Six posts hold the top deck of a small quadcopter 25 mm above its middle plate, and soft plastic covers are pushed down over them as sleeves. Each post takes an M3 screw at either end, which enters by 5 to 6 mm. The space kept free for a circuit board begins 2.5 mm from the post's axis, so the post must not reach beyond that. A 24 N battery load is shared among them, crashes pull and bend them, and the motors shake them all the time. They get wet. With 500 frames a year, that makes 3,000 posts.

A plain round post suits bar turning, and 6061-T6 is light, threads well and takes anodising against the wet. I use 5 mm bar at its own diameter. Its 2.5 mm radius just reaches the board's space, with no gap to spare, so no thicker bar will do. It leaves a wall of 1 mm round the M3 thread. Even the whole 24 N on one post is only 24 / 12.6 mm² = 2 MPa at that wall, so crashes govern, not the battery.

The length is 25 mm, faced at both ends so that the deck sits level. Each end is drilled 8.5 mm deep and threaded for 7 mm, which takes the longest screw with 1 mm to spare. About 7 mm of solid metal remains between the holes.

A 0.3 mm chamfer at each end helps the sleeves on. With no flats or collar, the sleeves can slide down from above.

CAD program (OpenSCAD, mm):

```openscad
// Standoff.

$fn = 96;
eps = 0.01;

bay_h = 25;
m3 = 3;
m3_drill = 2.5;
standoff_d = 5;
standoff_chamfer = 0.3;
standoff_thread = 7;
standoff_drilled = 8.5;

// A blind M3 hole that goes in along +z.
module tapped_hole(thread, drilled) {
    point = m3_drill / 2 / tan(70);
    rotate_extrude()
        polygon([
            [0, -eps],
            [m3 / 2, -eps],
            [m3 / 2, thread],
            [m3_drill / 2, thread],
            [m3_drill / 2, drilled],
            [0, drilled + point]
        ]);
}

// A cylinder with both rims chamfered.
module chamfered_cylinder(d, h, c) {
    rotate_extrude()
        polygon([
            [0, 0],
            [d / 2 - c, 0],
            [d / 2, c],
            [d / 2, h - c],
            [d / 2 - c, h],
            [0, h]
        ]);
}

difference() {
    chamfered_cylinder(standoff_d, bay_h, standoff_chamfer);
    tapped_hole(standoff_thread, standoff_drilled);
    translate([0, 0, bay_h])
        rotate([180, 0, 0])
            tapped_hole(standoff_thread, standoff_drilled);
}
```
